This bracket carries a drone's swinging leg and its drive under the frame plate. Coordinates in mm: x outward from the leg's pivot, y sideways, d down from the plate.

- Leg: eye 23.2 wide plus two 0.5 washers, on a 5 mm pivot along y at d 20.9.
- Crank: turns in a 14 x 12 bush at x 52, d 43.5, from y 28.1 to 40.1. The crank sweeps y 22 to 27.
- Stops for it: two 4 mm pins at x 26.0, d 47.3 and x 38.6, d 20.9.
- Servo: lugs at y 49.7; four M4 screws at x 17.2 and 66.7, d 38.5 and 48.5.
- Spring anchor: M4 along y at x 59, d 9.5, from a face at y 2.
- Plate: 3 mm screws at (-3, 0), (16.5, ±14.2) and (55, ±16); 3.15 holes at (8, 0) and (51, 0).
- Keep free for a folded arm: beyond x 66, within 18 of the centre line.
- Hard landing: 700 N at the pivot, mainly inward; 800 N at the bush, outward and up. The link between them runs at y 20.
- 8,000 a year, outdoors.

Pivot, bush and stops must keep their places to each other under 800 N, so they belong in one piece: a die casting in A380, with the bores reamed afterwards.

A 3 mm flange with two locating pegs lies against the plate. A fork with cheeks 4.4 mm thick holds the leg. A wall 5 mm thick and 55 mm deep carries the bush's boss, the stop pins and four posts for the servo.

The link pushes at y 20, outside the fork, so the near cheek takes more than the whole inward force: 657 N x 34.3 / 28.4 = 790 N. Alone, 18 mm below the flange, it would see about 76 MPa plus twist. One 4 mm rib therefore ties both cheeks together, and another braces the near cheek to the servo's wall.

The flange ends at x 64 for the folded arm. This notch has a 10 mm radius, and the metal round it is 4.6 mm thick. A window in the flange saves mass.

The model, in CadQuery:

```python
"""Retract bracket. The origin lies on the plate's underside, above the leg's pivot; z points up, so a depth d is at z = -d.
LEG_X, LEG_Z, SERVO_AT and SPRING_TOP count from the drone's centre and the ground."""

import math
import cadquery as cq


def sin(angle):
    return math.sin(math.radians(angle))


def cos(angle):
    return math.cos(math.radians(angle))


def tan(angle):
    return math.tan(math.radians(angle))


def polar(angle, along, across=0):
    return along * cos(angle) - across * sin(angle), along * sin(angle) + across * cos(angle)


DRAFT = 1.5
SEAT_DRAFT = 0.7
PEG_DRAFT = 12
PITCH = {2.5: 0.45, 3: 0.5, 4: 0.7, 5: 0.8}
CLEAR = {2.2: 2.6, 2.5: 2.9, 3: 3.4, 4: 4.5}
PEG_D = 3
PEG_H = 1.4
ARM_ANGLES = range(0, 360, 60)
BAY_ANGLES = range(30, 390, 60)
PLATE_T = 1.5
LOWER_Z = 495
UNDER_Z = LOWER_Z - PLATE_T
POST_R = 97
PIVOT_D = 5
BRACKET_R = 155
CHEEK_Y = 16
BAY_R = 181
PILLARS = [(x, y) for x in (-73, -48) for y in (-46, 46)]
LEG_X, LEG_LEAN, LEG_E, LEG_L = 100, 20, -11, 484
LEG_HALF = 12
CAP_D = 28
LEG_Z = CAP_D / 2 + LEG_L * cos(LEG_LEAN) - LEG_E * sin(LEG_LEAN)
FLANGE_T = 3
FORK_T = 4.4
SERVO_AT, SERVO_WALL_Y, SERVO_WALL_T, SERVO_WALL_H = (152, 450), 32.6, 5, 55
RETRACT_PEGS = [(8, 0), (51, 0)]
FORK_RIB_T, FORK_TIE_X, FORK_TIE_H, FORK_BRACE_X, FORK_BRACE_H = 4, 2.8, 14, (6.5, 17), 23  # ribs take the landing load from the fork to the servo's wall
FLANGE_NOTCH, FLANGE_NOTCH_R, FLANGE_BEAD_AT, FLANGE_BEAD_T = (64, 20), 10, (59, 5), 4.6  # the flange is thicker round its notch for the folded arm
SERVO_SCREWS = [(x, y) for x in (-34.85, 14.65) for y in (-5, 5)]  # standard 40 x 20 servo
CRANK_Y = 22.1
CRANK_T = 5
CRANK_W = 12
CRANK_ANGLE = -154
CRANK_TURN = 257
STOP_PIN_AT = 25
JOURNAL_L = 13.2
BUSH_D = 14
BUSH_L = 12
SERVO_FLANGE = 2.5
SPLINE_Z = 11.9
BUSH_Y = CRANK_Y + CRANK_T + 1
SERVO_Y = CRANK_Y + CRANK_T + JOURNAL_L + SPLINE_Z - SERVO_FLANGE
LINK_PIN_L = 4
STOP_PINS = [cq.Vector(*SERVO_AT) + cq.Vector(*polar(CRANK_ANGLE + turn, STOP_PIN_AT, way * (CRANK_W / 2 + 2))) for turn, way in ((0, -1), (CRANK_TURN, 1))]
SPRING_TOP = cq.Vector(159, 484)


def hole(at, way, d, depth, tap=0, tap_depth=0):
    """The drill's shape for a hole that runs from a point along y (way 1) or -y (way -1)."""
    r = d / 2
    mouth = [(tap / 2, -0.3), (tap / 2, tap_depth), (r, tap_depth)] if tap else [(r, -0.3)]
    return (
        cq.Workplane(cq.Plane(at, (1, 0, 0), (0, 0, way)))
        .polyline([(0, -0.3), *mouth, (r, depth), (0, depth + r / tan(59))])
        .close()
        .revolve(360, (0, 0, 0), (0, 1, 0))
    )


def tapped(at, way, size, depth):
    return hole(at, way, round(size - PITCH[size], 2), depth + 3 * PITCH[size], size, depth)


RETRACT_HOLES = [hole((0, -LEG_HALF - FORK_T, LEG_Z - UNDER_Z), 1, PIVOT_D, 36),
                 *[tapped((SERVO_AT[0] - LEG_X + x, SERVO_Y, SERVO_AT[1] - UNDER_Z + z), -1, 4, 7) for x, z in SERVO_SCREWS],
                 *[hole((pin.x - LEG_X, SERVO_WALL_Y, pin.y - UNDER_Z), -1, 3.98, 7.5) for pin in STOP_PINS],
                 hole((SERVO_AT[0] - LEG_X, BUSH_Y + BUSH_L, SERVO_AT[1] - UNDER_Z), -1, BUSH_D, BUSH_L + 3),
                 tapped((SPRING_TOP.x - LEG_X, LINK_PIN_L / 2, SPRING_TOP.y - UNDER_Z), 1, 4, 7)]
POSTS = [polar(a, POST_R) for a in ARM_ANGLES]
BRACKET_SCREWS = [polar(a, BRACKET_R, y) for a in ARM_ANGLES for y in (-CHEEK_Y, CHEEK_Y)]
BAY_LOWER_SCREWS = [polar(a, BAY_R + x, y) for a in BAY_ANGLES for x, y in PILLARS[:2]]


def side(y=0):
    """Sketch x and z; a pad of positive height grows toward -y."""
    return cq.Workplane("XZ", origin=(0, y, 0))


def rect(x0, x1, y0, y1, r=0):
    sketch = cq.Sketch().push([((x0 + x1) / 2, (y0 + y1) / 2)]).rect(abs(x1 - x0), abs(y1 - y0)).reset()
    return sketch.vertices().fillet(r).reset() if r else sketch


def retract_bracket_casting():
    pivot, lug, drop = LEG_Z - UNDER_Z, SPRING_TOP.x - LEG_X, UNDER_Z - SPRING_TOP.y
    screws = [(x - LEG_X, y) for x, y in POSTS + BRACKET_SCREWS + BAY_LOWER_SCREWS if x > 90 and abs(y) < 20]
    u, w = SERVO_AT[0] - LEG_X, SERVO_AT[1] - UNDER_Z
    posts = [(u + x, w + z) for x, z in SERVO_SCREWS]
    cheek, wall = LEG_HALF + FORK_T / 2, SERVO_WALL_Y - SERVO_WALL_T / 2
    notch = cq.selectors.NearestToPointSelector((*FLANGE_NOTCH, 0))

    # flange, with its bead
    flange = (
        cq.Sketch()
        .polygon([(-10, -19), (FLANGE_NOTCH[0], -22), FLANGE_NOTCH, (73, 25), (73, SERVO_WALL_Y + 3), (7, SERVO_WALL_Y + 3), (-10, 19), (-10, -19)])
        .vertices(-notch).fillet(3).reset()
        .vertices(notch).fillet(FLANGE_NOTCH_R).reset()
    )
    bead = (
        cq.Sketch()
        .polygon([FLANGE_BEAD_AT, (FLANGE_NOTCH[0], FLANGE_BEAD_AT[1]), FLANGE_NOTCH, (73, 25), (73, wall), (FLANGE_BEAD_AT[0], wall), FLANGE_BEAD_AT])
        .vertices(cq.selectors.NearestToPointSelector((73, 25, 0))).fillet(3).reset()
        .vertices(notch).fillet(FLANGE_NOTCH_R).reset()
    )
    part = cq.Workplane("XY").placeSketch(flange).extrude(-FLANGE_T, taper=DRAFT)
    part = part.union(cq.Workplane("XY").placeSketch(bead).extrude(-FLANGE_BEAD_T, taper=DRAFT))

    # servo's wall, flat on its outer side
    part = part.union(
        cq.Workplane("XY")
        .placeSketch(rect(11.5, 72.3, SERVO_WALL_Y - SERVO_WALL_T, SERVO_WALL_Y + 3))
        .extrude(-SERVO_WALL_H, taper=SEAT_DRAFT)
    )
    part = part.cut(cq.Workplane("XY").placeSketch(rect(-20, 80, SERVO_WALL_Y, SERVO_WALL_Y + 9)).extrude(-80))

    # servo's posts and their ribs, and the boss for the bush
    part = part.union(side(SERVO_WALL_Y).pushPoints(posts).circle(4).extrude(SERVO_WALL_Y - SERVO_Y, taper=DRAFT))
    for x, z in posts[::2]:
        part = part.union(side(SERVO_WALL_Y).placeSketch(rect(x - 1.8, x + 1.8, z, -1, 1)).extrude(-7, taper=3))
        part = part.union(
            side(SERVO_WALL_Y)
            .placeSketch(rect(x - 1.6, x + 1.6, z, 2 * w - z))
            .extrude(SERVO_WALL_Y - SERVO_Y, taper=DRAFT)
        )
    part = part.union(
        side(SERVO_WALL_Y)
        .pushPoints([(u, w)])
        .circle((BUSH_D + 4.6) / 2)
        .extrude(SERVO_WALL_Y - BUSH_Y - BUSH_L, taper=DRAFT)
    )

    # fork, with its lower corners cut off
    for way in (-1, 1):
        part = part.union(
            cq.Workplane("XY")
            .placeSketch(rect(-8, 8, way * LEG_HALF, way * (LEG_HALF + FORK_T), 1))
            .extrude(pivot - 7, taper=SEAT_DRAFT)
        )
    corner = side().polyline([(9, pivot - 2), (3, pivot - 8), (9, pivot - 8)]).close().extrude(20, both=True)
    part = part.cut(corner).cut(corner.mirror("YZ"))

    # tie and brace
    part = part.union(
        cq.Workplane("XY")
        .placeSketch(rect(FORK_TIE_X, FORK_TIE_X + FORK_RIB_T, -cheek, cheek))
        .extrude(-FORK_TIE_H, taper=DRAFT)
    )
    run, rise = FORK_BRACE_X[1] - FORK_BRACE_X[0], wall - cheek
    part = part.union(
        cq.Workplane("XY")
        .center(sum(FORK_BRACE_X) / 2, (cheek + wall) / 2)
        .slot2D(math.hypot(run, rise) + FORK_RIB_T, FORK_RIB_T, math.degrees(math.atan2(rise, run)))
        .extrude(-FORK_BRACE_H, taper=DRAFT)
    )

    # spring's lug
    part = part.union(
        cq.Workplane("XY")
        .placeSketch(rect(lug - 4, lug + 4, LINK_PIN_L / 2 - drop * tan(SEAT_DRAFT), 7, 0.8))
        .extrude(-drop - 4, taper=SEAT_DRAFT)
    )

    # screw holes and window in the flange
    under = cq.Workplane("XY", origin=(0, 0, -FLANGE_T))
    part = part.cut(under.pushPoints(screws).circle((CLEAR[3] + 0.3) / 2).extrude(FLANGE_T, taper=2))
    part = part.cut(
        cq.Workplane("XY", origin=(0, 0, -FLANGE_T))
        .placeSketch(rect(25, 47, -13, 18, 4))
        .extrude(FLANGE_T, taper=2)
    )

    # pegs
    return part.union(cq.Workplane("XY").pushPoints(RETRACT_PEGS).circle(PEG_D / 2).extrude(PEG_H, taper=PEG_DRAFT))


result = retract_bracket_casting()
for drill in RETRACT_HOLES:
    result = result.cut(drill)
```
